A lifting magnet hangs below the front end of a manipulator's level tool beam, and this part leads down to it. Datum: the point where the beam's axis meets this part's upright axis. The beam is square tube, 50 x 50 x 3 mm, and ends there in a 45 degree cut. The lower end meets a flange plate, 54 x 90 mm, whose top is 167 mm below the datum; its two M8 screws stand 35 mm to either side and must stay reachable. Two clips for an air conduit sit on one side, on M3 screws 9 mm in front of the axis, 30 and 135 mm down. A stuck part pulls with 0.65 kN, and a 100 N knock can come sideways, 282 mm down. Forty a year.

The beam's mitred end settles the form: the same 50 x 50 x 3 mm tube, cut at 45 degrees, closes the corner all round and gives one continuous weld. I saw it from S235 stock, 192 mm long on the outer side and 142 mm on the inner. The lower end is square and welded to the flange.

The load is small for this section. The pull gives little more than 1 MPa, and the sideways knock bends the corner with 28 N m, about 3.5 MPa. The tube is there for a clean joint and a stiff tool, not for strength.

With the tube 50 mm wide, the flange screws stand 10 mm outside its walls, where a key reaches them. For the clips there are two M3 threads in one wall, drilled in a jig and tapped. The tube is painted with the frame.

The model, in CadQuery:

```python
"""Drop post."""

import cadquery as cq

CLIP_SCREW = 16
BEAM = 50
BEAM_WALL = 3
DROP_X = 100
DROP_END = -167
CLIP_X, CLIP_Z = 93, (-30, -135)


def box_tube(width, height, wall, length):
    return (
        cq.Workplane("XY")
        .rect(width, height)
        .extrude(length)
        .edges("|Z")
        .fillet(2 * wall)
        .faces("|Z")
        .shell(-wall)
    )


mitre = (
    cq.Workplane("XZ")
    .polyline([(-BEAM, -BEAM), (BEAM, BEAM), (-BEAM, BEAM)])
    .close()
    .extrude(BEAM, both=True)
)

clip_holes = (
    cq.Workplane("XZ", origin=(0, -BEAM / 2, 0))
    .pushPoints([(CLIP_X + CLIP_SCREW - DROP_X, z) for z in CLIP_Z])
    .circle(3 / 2)
    .extrude(-BEAM_WALL)
)

result = (
    box_tube(BEAM, BEAM, BEAM_WALL, BEAM / 2 - DROP_END)
    .translate((0, 0, DROP_END))
    .cut(mitre)
    .cut(clip_holes)
)
```
